On a forestry crawler, the cylinder that tensions each track sits behind the track frame's flat outer plate, and a mechanic must be able to reach it. Design what closes the plate's openings against stones, mud and scraping stumps. Measured from the sprocket's axis, one opening runs from 318 to 478 mm behind it and from 60 below to 70 above; a slot runs from 275 to 288 behind and from 5 below to 45 above. The 6.35 mm steel plate ends in a hollow round the sprocket, 103 mm behind the axis at 135 below and 110 above, and about 135 behind at mid-height. Bolt heads begin 595 behind and 187 below, the plate's top edge lies about 115 above, and the belt overhangs the plate by 42 mm. 200 are needed a year.

Stones and stumps scrape along this face, so I use 4.76 mm S355, laser cut, flat and painted. A flat piece needs no tool and can be straightened after a knock.

One plate closes both openings. It laps the large one by at least 32 mm, which keeps mud out without a seal. Its front edge follows the hollow of the frame plate with a 110 mm radius and stays about 5 mm inside it, so the frame's edge meets a stump first. The other corners are rounded by 12 mm.

Four M8 screws go into threads in the frame plate, through 9 mm holes clear of both openings: two near the rear corners, and two about 100 mm behind the front edge. With their 5.3 mm heads the cover stands 10 mm proud, well inside the 42 mm that the belt overhangs. A mechanic needs one spanner.

The model, in CadQuery:

```python
"""Tensioner cover. x points forward and y up; the sprocket's axis lies at x = 628, y = 350."""

import cadquery as cq

T5 = 4.76
CLEAR = {3: 3.4, 5: 5.5, 6: 7, 8: 9, 10: 11, 12: 13.5, 16: 17.5}
FRONT_COVER, FRONT_COVER_SCREWS = [(62, 452), (110, 245), (515, 228), (482, 340, 110), (518, 452)], [(125, 290), (410, 270), (400, 425), (100, 425)]


def outline(points, thickness, r=0):
    """A plate through corners (x, y), each rounded by r or by its own third number."""
    plate = cq.Workplane("XY").polyline([p[:2] for p in points]).close().extrude(thickness)
    for p in points:
        corner = cq.selectors.NearestToPointSelector((p[0], p[1], thickness / 2))
        plate = plate.edges(corner).fillet(p[2] if len(p) > 2 else r)
    return plate


corners = FRONT_COVER
screws = FRONT_COVER_SCREWS

result = (
    outline(corners, T5, 12)
    .faces(">Z")
    .workplane(origin=(0, 0, 0))
    .pushPoints(screws)
    .hole(CLEAR[8])
)
```
